This plate spreads the load of a robot column onto a concrete floor. From the column's axis as datum, a steel tube of 180 mm outside diameter and 5 mm wall stands in the middle, with four ribs 12 mm thick along the X and Y axes that reach 182 mm out. Eight M16 floor anchors sit at (±160, ±100) and (±100, ±160) mm. The robot's hardest stop tips the column with 2,000 N m in any direction, taken at the floor. The tube is closed at its top, and the finished column is washed and heated in an oven. The floor space is 450 mm square, indoors; 300 columns a year.

Tipping about the plate's edge, the two far anchors pull 2,000 / 0.35 / 2 = 2.9 kN each. An anchor stands 94 mm from the nearest rib's face, so the plate between them bends. At 20 mm thick and with some 100 mm of width working, that is about 40 MPa, low for S235.

The plate is 380 mm square. That leaves 30 mm from the outer anchors' centres to the edge and 8 mm beyond the ribs' ends for a weld round them, and it stays inside the 450 mm floor space. The anchor holes are 18 mm, which lets M16 anchors sit a little off in concrete.

A 40 mm hole in the middle drains the tube after washing and lets hot air out in the oven. Outline, 12 mm corner radii and all holes come from one laser cut, and mild steel welds to tube and ribs without preparation.

The model, in build123d:

```python
"""Foot plate."""

from functools import cache
from build123d import *

FOOT_SIDE = 380
FOOT_T = 20
PLATE_CORNER = 12
VENT = 40
ANCHOR_HOLE, ANCHOR_OUT, ANCHOR_ASIDE = 18, 160, 100
GUSSETS = 4
DOWN = (Align.CENTER, Align.CENTER, Align.MAX)


def circle_of(pcd, count, z, start=0, face=Location()):
    """Places on a bolt circle; holes and screws point down each one's z."""
    return [Rot(0, 0, start + 360 * k / count) * Pos(pcd / 2, 0, z) * face for k in range(count)]


def drill(places, d, depth):
    with Locations(*places):
        Cylinder(d / 2, depth, align=DOWN, mode=Mode.SUBTRACT)


def anchor_holes(z):
    return [at * Pos(0, side * ANCHOR_ASIDE, 0) for at in circle_of(2 * ANCHOR_OUT, GUSSETS, z) for side in (-1, 1)]


@cache
def make_foot_plate():
    with BuildPart() as plate:
        with BuildSketch():
            RectangleRounded(FOOT_SIDE, FOOT_SIDE, PLATE_CORNER)
            Circle(VENT / 2, mode=Mode.SUBTRACT)
        extrude(amount=FOOT_T)
        drill(anchor_holes(FOOT_T), ANCHOR_HOLE, FOOT_T)
    return plate.part


result = make_foot_plate()
```
